Top cover of a four-block bench heater. Datum in mm: x from the centre line, y back from the front edge, z up from the bench.
- Four sharp-cornered blocks, each 76 x 95, pass through the roof two by two (152 x 190), centred at y = 150, with 1.7 to 3 total play.
- A 120 °C heater hangs under the roof at (±60, 41) and (±60, 259): up to 170 N on one point, with almost none on its neighbour across.
- The front moulding at y = 0 is 205 wide, with its top at z = 89, sides leaning 3°, ledge at z = 37 and plinth 166 wide.
- The base floor's top is at z = 14.5; M4 screws rise at x = ±74, y = 24, 160 and 302.
- The base's rear wall spans y = 316.4 to 317.9, with a 1.5 inside bend at its foot and M4 screws at x = ±68, z = 79.
- Roof spills must not enter at the rear.
- 1,500 a year.

One folded sheet can give the roof, both stepped sides and the flanges that meet the base. I use 1.52 mm S355MC, laser cut, folded and powder coated, with cut edges broken 0.3 mm.

The opening is 154 x 193 mm, for 2 and 3 mm of play. Round reliefs of 1.2 mm radius in its corners clear the blocks' sharp edges.

Flanges 16 mm wide turn inward on the base floor, with 5.4 mm holes for clinch nuts over the six screws. At the rear, the roof folds down 16 mm outside the base's wall, so a spill runs off behind it. But the fold ends at x = ±93, and over the last 8.5 mm at each corner a spill could enter the 0.4 mm gap between roof and wall, which runs on down the side. Once the base is screwed on, that gap is filled with neutral-cure silicone sealant, from the fold's end round the corner and down to the ledge. The sealant is cut to take the base off, and renewed afterwards. A spill at the corner then runs down the base's wall beside the fold, so I ask the base's designer to keep all vents in that wall within x = ±92, below the fold. Water can also cling round the fold's lower edge and run down the wall there, so these vents must be louvres, pressed outward and open only downward. The plinth walls and flanges are notched 2 mm at the rear to clear the base's bend.

The heater's front hangers load a roof strip 53.5 mm wide. With hinged ends it sees about 5.4 N m / 20.6 mm³ = 260 MPa, near the top of DC01's yield range of 140 to 280 MPa. The side walls stiffen the ends, but even rigid ends would leave 170 N x 40 x 160² / 200² = 4.4 N m, or about 210 MPa, at the nearer one. That is 1.5 times the lowest yield, so a roof of DC01 could stay bent. S355MC of the same thickness yields at 355 MPa or more, 1.3 times what the strip sees with hinged ends, but this still needs a load test. It folds to the same radii, and the clinch nuts must be rated for its hardness.

The part in build123d (millimetres):

```python
"""Housing."""

from math import radians, tan
from build123d import *

WIDTH, HEIGHT, LENGTH = 203, 89, 316
SHEET, BEND_R = 1.52, 1.52  # 16 gauge, S355MC: the heater's load could bend a roof of DC01
EDGE_R, LEDGE_R, LEAN = 6, 4, 3
EDGE_BREAK = 0.3  # the cut edges of housing and base are brushed before the coat
FOOT_H, LEDGE_Z, PLINTH_X = 13, 37, 83
FLANGE = 16
RELIEF_W = 2
RELIEF_L = 4
PANEL_GAP = 0.4  # sealed with silicone beside the rear fold, once the base is on
REAR_FLANGE_X, REAR_FLANGE_H = 93, 16  # the roof folds down outside the rear panel, so that spills run off
FLOOR_Z = FOOT_H + SHEET
PANEL_Y = LENGTH + PANEL_GAP
REAR_Y = PANEL_Y + SHEET
CASE_SCREWS = [(x, y) for x in (-74, 74) for y in (24, 160, 302)]
REAR_SCREWS = [(x, 79) for x in (-68, 68)]
CLINCH_D = 5.4
CASE_CLEAR = 5.2
WELL_W, WELL_L, WELL_Y, WELL_RELIEF = 154, 193, 150, 1.2  # the roof's opening; four hot blocks need 1.7 of play
LOW = (Align.CENTER, Align.CENTER, Align.MIN)
CUT = Mode.SUBTRACT


def side_x(z):
    """The outside of the leaning side wall at height z."""
    return WIDTH / 2 - (HEIGHT - EDGE_R - z) * tan(radians(LEAN))


def mirrored(half):
    return [(-x, *rest) for x, *rest in half[::-1]] + half


MID = SHEET / 2
HOUSING_LINE = mirrored([(side_x(HEIGHT - MID) - MID, HEIGHT - MID, EDGE_R - SHEET), (side_x(LEDGE_Z + MID) - MID, LEDGE_Z + MID, LEDGE_R - SHEET),
                         (PLINTH_X - MID, LEDGE_Z + MID, BEND_R), (PLINTH_X - MID, FLOOR_Z + MID, BEND_R), (PLINTH_X - FLANGE, FLOOR_Z + MID, 0)])
REAR_FLANGE_LINE = [(LENGTH, HEIGHT - MID, 0), (REAR_Y + MID, HEIGHT - MID, BEND_R), (REAR_Y + MID, HEIGHT - REAR_FLANGE_H, 0)]


def bent(line):
    """The section of a sheet that follows a middle line."""
    edges, start = [], Vector(line[0][:2])
    for a, b, c in zip(line, line[1:], line[2:]):
        corner, r = Vector(b[:2]), b[2] + MID
        u, v = (Vector(a[:2]) - corner).normalized(), (Vector(c[:2]) - corner).normalized()
        back = r / tan(radians(u.get_angle(v)) / 2)
        if (corner + u * back - start).length > 1e-6:
            edges.append(Edge.make_line(start, corner + u * back))
        edges.append(Edge.make_tangent_arc(corner + u * back, -u, start := corner + v * back))
    if (Vector(line[-1][:2]) - start).length > 1e-6:
        edges.append(Edge.make_line(start, line[-1][:2]))
    with BuildSketch(mode=Mode.PRIVATE) as section:
        trace(edges, SHEET)
    return section.sketch


def cut_edges(part):
    """The edges on both sides of a bent sheet, along its outline and its openings; round holes stay square, for what is clinched in them."""
    across = lambda e: e.geom_type == GeomType.LINE and abs(e.length - SHEET) < 1e-4
    return [e for f in part.faces() if any(map(across, f.edges())) for e in f.edges() if not across(e) and not e.is_closed]


def well_opening():
    with BuildSketch(mode=Mode.PRIVATE) as sketch:
        with Locations((0, WELL_Y)):
            Rectangle(WELL_W, WELL_L)
            with GridLocations(WELL_W, WELL_L, 2, 2):
                Circle(WELL_RELIEF)
    return sketch.sketch


with BuildPart() as part:
    with BuildSketch(Plane.XZ):
        add(bent(HOUSING_LINE))
    extrude(amount=-LENGTH)
    with Locations((0, LENGTH, FLOOR_Z)):  # room for the base's bend
        Box(WIDTH, 2 * RELIEF_W, 2 * RELIEF_L, mode=CUT)
    with BuildSketch(Plane.YZ):
        add(bent(REAR_FLANGE_LINE))
    extrude(amount=REAR_FLANGE_X, both=True)
    with BuildSketch(Plane.XY.offset(HEIGHT)):
        add(well_opening())
    extrude(amount=-SHEET, mode=CUT)
    with Locations([(x, y, FLOOR_Z) for x, y in CASE_SCREWS]):
        Cylinder(CLINCH_D / 2, SHEET, align=LOW, mode=CUT)
    with Locations([(x, REAR_Y, z) for x, z in REAR_SCREWS]):
        Cylinder(CASE_CLEAR / 2, 2 * SHEET, rotation=(90, 0, 0), mode=CUT)
    chamfer(cut_edges(part), EDGE_BREAK)

result = part.part
```
